Backing plate for the right knee support. It carries the knee's force, because the 3 mm plastic shell in front of it cannot.

Datum is the middle of the fixed bracket's rear face. The shell's rear face lies 3 mm behind it and is flat from 31 mm inboard to 32 mm outboard. Outboard it then curves rearward through 48° at 37 mm radius. Shell outline: 52 inboard, 103 outboard, 56 up, 141 down.

The bracket is 55 mm high. It has two level slots, 5.5 mm wide and 47.5 mm between end centres, 20 mm above and below the datum; the support must slide 10 mm either way in them. Two countersunk screws with 13.4 mm heads, 7 mm above and below the datum, go in from the rear through this part. The shell's foot has holes 125 mm down, 9 mm inboard and 25 mm outboard.

Load: 1,000 N forward, as low as 80 mm below the datum. 600 a year.

I make the plate from 5 mm S355, laser cut, with one bend. The worst section is at the lower pair of clamping bolts, 20 mm down: 1,000 N × 60 mm = 60 N·m. The flat there is 62 mm wide, or 52 mm without the two holes, which gives about 280 MPa; 3 mm steel would reach 770 MPa and yield.

Inboard the plate stops at 30 mm, just before the shell starts to curve, so one bend is enough. Outboard a wing follows the shell with a 32 mm inside radius, pressed with a radius punch, and stops the knee from sliding out. A tail runs 134 mm down to back the shin.

Four M5 threads, 28 mm apart across and 40 mm in height, take the clamping bolts. In the 47.5 mm slots that spacing leaves the 10 mm of travel each way. Two M4 threads hold the shell's foot. An oblong hole, 14.5 mm wide, passes the countersunk heads and their driver. Powder coating protects it.

CAD program (build123d, mm):

```python
"""Knee plate right."""

import math
from build123d import *

SIDES = (1, -1)  # left, right
X, Y, Z = Vector(1, 0, 0), Vector(0, 1, 0), Vector(0, 0, 1)
THIN_T = 5
STUB_SCREW = 7
STUB_ACCESS = 14.5  # the countersunk screws and their driver pass through shell and plate
SLOT_Z = 20
KNEE_BOLT_X = 14
KNEE_CURVE = [(-110, 40, 0), (-42, 0, 40), (50, 0, 40), (152, 112, 0)]
KNEE_PLATE, KNEE_WING = [(-30, 36, 6), (-30, -40, 30), (-16, -134, 6), (31, -134, 6), (31, -52, 0)], [(42, -52, 10), (62, -30, 10), (62, 28, 10), (42, 36, 10)]
KNEE_SCREWS = [(-9, -125), (25, -125)]
WALL = 3


def polar(origin, radius, angle):
    return (origin[0] + radius * math.cos(math.radians(angle)), origin[1] + radius * math.sin(math.radians(angle)))


def facing(y):
    """A plane across the machine, with x and z as its sketch axes; its normal points forward."""
    return Plane(origin=(0, y, 0), x_dir=X, z_dir=-Y)


def rounded(corners):
    """A face through corners (u, v) or (u, v, radius)."""
    points = [Vector(c[0], c[1]) for c in corners]
    ends, edges = [], []
    for k, corner in enumerate(corners):
        a, b = (points[k - 1] - points[k]).normalized(), (points[(k + 1) % len(points)] - points[k]).normalized()
        radius, half = (*corner, 0)[2], math.radians(a.get_angle(b)) / 2
        ends.append([points[k] + way * radius / math.tan(half) for way in (a, b)] if radius else [points[k]] * 2)
        if k:
            edges.append(Edge.make_line(ends[k - 1][1], ends[k][0]))
        if radius:
            edges.append(Edge.make_three_point_arc(ends[k][0], points[k] + (a + b).normalized() * radius * (1 / math.sin(half) - 1), ends[k][1]))
    face = Face(Wire([*edges, Edge.make_line(ends[-1][1], ends[0][0])]))
    return face if face.normal_at().Z > 0 else -face


def belt(circles):
    """A face bounded by circles (u, v, radius), anticlockwise, and their tangents; a negative radius is an inside corner."""
    ways, edges = [], []
    for (u, v, r), (p, q, s) in zip(circles, circles[1:] + circles[:1]):
        ways.append(math.degrees(math.atan2(q - v, p - u) - math.acos((r - s) / math.hypot(p - u, q - v))))
    for k, circle in enumerate(circles):
        after, radius = circles[(k + 1) % len(circles)], circle[2]
        sweep = (ways[k] - ways[k - 1]) % 360 - 360 * (radius < 0)
        if radius:
            edges.append(Edge.make_three_point_arc(*[polar(circle, radius, ways[k - 1] + sweep * f) for f in (0, 0.5, 1)]))
        edges.append(Edge.make_line(polar(circle, radius, ways[k]), polar(after, after[2], ways[k])))
    return Face(Wire(edges))


def strip(line, near, far):
    """The band between two parallels of a line through (u, v, radius); they count to its left."""
    sides = []
    for offset in (near, far):
        side = []
        for k, (u, v, radius) in enumerate(line):
            ways = [Vector(q[0] - p[0], q[1] - p[1]).normalized() for p, q in zip(line[max(k - 1, 0):k + 1], line[max(k - 1, 0) + 1:k + 2])]
            a, b = Z.cross(ways[0]), Z.cross(ways[-1])
            point = Vector(u, v) + (a + b) * offset / (1 + a.dot(b))
            side.append((point.X, point.Y, radius and max(radius - offset * math.copysign(1, a.cross(b).Z), 0)))
        sides.append(side)
    return rounded(sides[0] + sides[1][::-1])


def prism(face, plane, start, end, taper=0):
    """A face laid on a plane and drawn from start to end along its normal."""
    with BuildPart() as part:
        with BuildSketch(plane.offset(start)):
            add(face)
        extrude(amount=end - start, taper=taper)
    return part.part


def peg(point, way, d, length, draft=0):
    """A cylinder from a point that way; with draft it widens."""
    plane = Plane(origin=point, z_dir=way)
    return Solid.make_cone(d / 2, d / 2 + length * math.tan(math.radians(draft)), length, plane) if draft else Solid.make_cylinder(d / 2, length, plane)


def drilled(body, holes):
    """The body with holes (mouth, way, diameter, depth)."""
    with BuildPart() as part:
        add(body)
        add([peg(*hole) for hole in holes], mode=Mode.SUBTRACT)
    return part.part


def knee_band(side, near, far, beyond=0):
    """What lies between two parallels of the shell's front face; its ends may run on beyond the shell."""
    first, *bends, last = KNEE_CURVE
    ends = [Vector(end[:2]) + (Vector(end[:2]) - Vector(bend[:2])).normalized() * beyond for end, bend in ((first, bends[0]), (last, bends[-1]))]
    curve = [(side * u, v, r) for u, v, r in ((ends[0].X, ends[0].Y, 0), *bends, (ends[1].X, ends[1].Y, 0))][::side]
    return prism(strip(curve, near, far), Plane.XY, -220, 140)


def knee_bolts():
    return [(u * KNEE_BOLT_X, v * SLOT_Z) for v in SIDES for u in SIDES]


def stub_access():
    return prism(belt([(0, s * STUB_SCREW, STUB_ACCESS / 2) for s in SIDES]), facing(0), 5, -15)


def knee_wing(side):
    """The plane of the shell's outer wing; u runs outward from the bend."""
    bend, tip = (Vector(side * u, v) for u, v, _ in KNEE_CURVE[-2:])
    return Plane(origin=bend, x_dir=tip - bend, z_dir=(tip - bend).cross(Z))


side = -1

top, low = KNEE_PLATE[0][1], KNEE_PLATE[-1][1]
with BuildPart() as backing:
    add(prism(rounded([(side * u, v, r) for u, v, r in ((68, top, 0), *KNEE_PLATE, (68, low, 0))]), facing(0), 0, -40))
    add(prism(rounded([(0, low, 0), *KNEE_WING, (0, top, 0)]), knee_wing(side), -20, 20))
    add(knee_band(side, WALL, WALL + THIN_T), mode=Mode.INTERSECT)
    add(stub_access(), mode=Mode.SUBTRACT)

result = drilled(backing.part, [((side * u, WALL, v), Y, d, THIN_T) for d, spots in ((5, knee_bolts()), (4, KNEE_SCREWS)) for u, v in spots])
```
